Needed: one foot a year for a small table-top instrument in which a solenoid rattles against the underside of a marble disc.

Datum: centre of the foot's top face, angles from +x.
- Three 12 mm hexagon posts stand at radius 56, at 60°, 180° and 300°. They have M5 threads, 15 mm deep, in their lower ends, and carry the marble: 130 mm in diameter and 0.9 kg.
- An upright bracket of 6 mm sheet stands square to x, its middle at x = −16. It is 60 mm wide, with a foot tab 44 mm wide and 4 mm deep. Its shoulders beside the tab must carry the load, up to 15 N downward at 40 strokes a second.
- The unit stands free on an indoor table and should not wander. From above, the foot should not show beyond the marble.

The marble is heavy and sits high, so the foot is solid: a 15 mm aluminium disc of about 0.5 kg, milled from plate. Its diameter is 130 mm, like the marble's, so it doesn't show from above.

The bracket gets a round-ended pocket, 6.6 mm wide and 5 mm deep, with a 1 mm lead-in. The 4 mm tab hangs free above its floor, so the shoulders carry the rattle. At least 3.7 mm of each shoulder rests on the face beyond the pocket. The 0.6 mm play takes a sheet of up to 6.6 mm. Cast acrylic sold as 6 mm may measure up to 7 mm, so measure the sheet before the bracket is cut, and choose one of 6.5 mm or less.

Three plain 5.5 mm holes take M5 × 25 screws from below, 10 mm deep in the posts. Their 5 mm heads stand below the plate and serve as three feet, which can't rock on an uneven table. But on bare steel the unit can wander: a stroke of 15 N over 3 mm gives the 14 g plunger up to 0.036 N s, enough to lift the whole unit of 1.8 kg off the table for about 4 ms, by 0.02 mm. So a loose disc of soft rubber (40 Shore A), 2 mm thick and 125 mm across, comes with the foot and lies under the heads. The unit's weight puts 6 N on the 30 mm² of each head, or 0.2 MPa, and at a stiffness of about 5 MPa the rubber gives by 0.08 mm. The heads would leave it only if the hop were more than half of that, 0.04 mm, so they stay on the rubber, and it grips the table. The disc reaches 2 mm past the heads and doesn't show beyond the marble. The outer edges have a 0.5 mm chamfer.

CAD program (CadQuery, mm):

```python
"""Buzzer base. z = 0 is its underside; the datum, the centre of its top face, is at z = 15."""

import cadquery as cq

CLEAR = 6  # the bracket's sheet, cast acrylic
EDGE = 0.5  # broken outer edges
SLOT_PLAY = 0.6
HOLE = {3: 3.4, 4: 4.5, 5: 5.5, 6: 6.6}  # clearance holes
BASE_T = 15
TAB_POCKET = 5
TAB_LEAD = 1
SMALL_DEPTH = 26
BUZZER_D = 130
BUZZER_POST_R = 56
BUZZER_POST_START = 60
BUZZER_TAB = 44
BUZZER_BRACKET_X = -SMALL_DEPTH / 2 - CLEAR / 2


def make_tab_pocket(tab):
    """For a bracket's foot, from z = 0 down, with its lead-in."""
    width = CLEAR + SLOT_PLAY
    mouth = width + 2 * TAB_LEAD
    lead = cq.Workplane("XY").slot2D(tab + mouth, mouth, 90).extrude(-TAB_LEAD, taper=45)
    slot = cq.Workplane("XY").slot2D(tab + width, width, 90).extrude(-TAB_POCKET)
    return slot.union(lead)


pocket = make_tab_pocket(BUZZER_TAB)
base = (
    cq.Workplane("XY")
    .circle(BUZZER_D / 2)
    .extrude(BASE_T)
    .edges("%CIRCLE")
    .chamfer(EDGE)
    .cut(pocket.translate((BUZZER_BRACKET_X, 0, BASE_T)))
    .faces(">Z")
    .workplane(origin=(0, 0, BASE_T))
    .polarArray(BUZZER_POST_R, BUZZER_POST_START, 360, 3)
    .hole(HOLE[5])  # the screws' heads are the feet, on a loose disc of soft 2 mm rubber
)

result = base
```
